A padded bar hangs under a lift's overhead beam. When a van's roof raises it, a switch stops the motor. This bracket carries the bar's moving end and the switch.

Measure down from the beam's flat underside and sideways from its middle. The beam has two M8 bolt holes, 35 mm to each side, 30 mm from the bracket's plane toward the lift's centre. The bar is 16 mm round before painting and rests with its axis 115 mm down. It pivots 2 m away and must be free to rise 72 mm here without wandering sideways. Its foam pad is 36 mm round and stops 50 mm short of the bracket's plane, which is 1,005 mm from the lift's centre.

The switch is 30 mm wide and 25 mm deep, on the side toward the lift's centre. Its lever's shaft is 38 mm to one side and 75 mm down. Its two M4 screws are 18 mm apart, 35 mm above the shaft.

The load is the bar's end, under 20 N, and knocks from roofs. 600 a year.

The bar needs a vertical guide, and the switch must keep its place relative to it. One angle bracket does both. I fold it from 4 mm S235: a 52 mm top flange and a hanging leg, both 110 mm wide.

A slot 17 mm wide and 88.6 mm long lets the bar rise 72.6 mm, with 0.5 mm of play a side in bare steel. Over 2 m that rise tilts the bar only 2 degrees, so a straight slot will do. The bar rests on the slot's lower end, with about 5 mm of steel beneath it, plenty for 20 N. Coats of some 0.08 mm on both slot and bar leave 0.34 mm of play a side. A 16.4 mm slot would keep only 0.04 mm, and the bar might stick.

The leg's lower corners are cut back and rounded, since vehicles pass below. The leg ends 128 mm down. At 141 mm it would be 8 mm lower than the 36 mm pad: a box body over 2 m wide would meet steel before it lifts the bar, and the motor would run on. Even now that pad hangs only 5 mm below the steel, so I ask its designer for one 50 mm round, which hangs 140 mm down, 12 mm below the steel. A roof that wide also lifts the pad within 0.2 m of the pivot, so this end rises some 10 mm for each millimetre there, and the switch trips before the roof meets steel, but only if the bracket at the pivot ends no lower than this one. Its leg must therefore end 128 mm down too, and I ask its designer for that and for a 17 mm hole for the bar. Two 9 mm holes take the beam bolts, and two M4 threads in the leg hold the switch without nuts. Laser cutting, folding, tapping and powder coat make the whole part.

The model, in CadQuery:

```python
"""Switch hanger. The bar's moving end rises in the slot, and the leg carries the switch."""

import cadquery as cq

HANGER_T = 4
HANGER_BOLT = (-30, 35)
BAR_DROP = 115
BAR_LIFT = 72
BAR_D = 16
SWITCH_AT = (38, -75)
SWITCH_SCREW = (9, 35)
SIDES = (1, -1)

# The folded sheet, inside radius HANGER_T
sheet = (
    cq.Workplane("XZ")
    .moveTo(HANGER_T, -150)
    .lineTo(HANGER_T, -2 * HANGER_T)
    .tangentArcPoint((-HANGER_T, 0), relative=False)
    .lineTo(-48, 0)
    .lineTo(-48, -HANGER_T)
    .lineTo(-HANGER_T, -HANGER_T)
    .tangentArcPoint((0, -2 * HANGER_T), relative=False)
    .lineTo(0, -150)
    .close()
    .extrude(55, both=True)
)

# The outline seen along X; its rounded end, 128 mm down, stays above the pad's underside
outline = (
    cq.Workplane("YZ")
    .polyline([(-55, 0), (-55, -105), (0, -132), (55, -105), (55, 0)])
    .close()
    .extrude(60, both=True)
    .edges("|X")
    .filter(lambda e: abs(e.Center().z + 105) < 1)
    .fillet(30)
    .edges("<Z")
    .fillet(35)
)

slot = (
    cq.Workplane("YZ")
    .center(0, BAR_LIFT / 2 - BAR_DROP + 0.2)
    .slot2D(BAR_D + BAR_LIFT + 0.6, BAR_D + 1, 90)  # wide enough for the coats on slot and bar
    .extrude(60, both=True)
)

bolt_holes = (
    cq.Workplane("XY")
    .pushPoints([(HANGER_BOLT[0], s * HANGER_BOLT[1]) for s in SIDES])
    .circle(9 / 2)
    .extrude(12, both=True)
)

switch_holes = (
    cq.Workplane("YZ")
    .pushPoints([(SWITCH_AT[0] + s * SWITCH_SCREW[0], SWITCH_AT[1] + SWITCH_SCREW[1]) for s in SIDES])
    .circle(4 / 2)
    .extrude(12, both=True)
)

hanger = sheet.intersect(outline).cut(slot).cut(bolt_holes).cut(switch_holes)

result = hanger
```
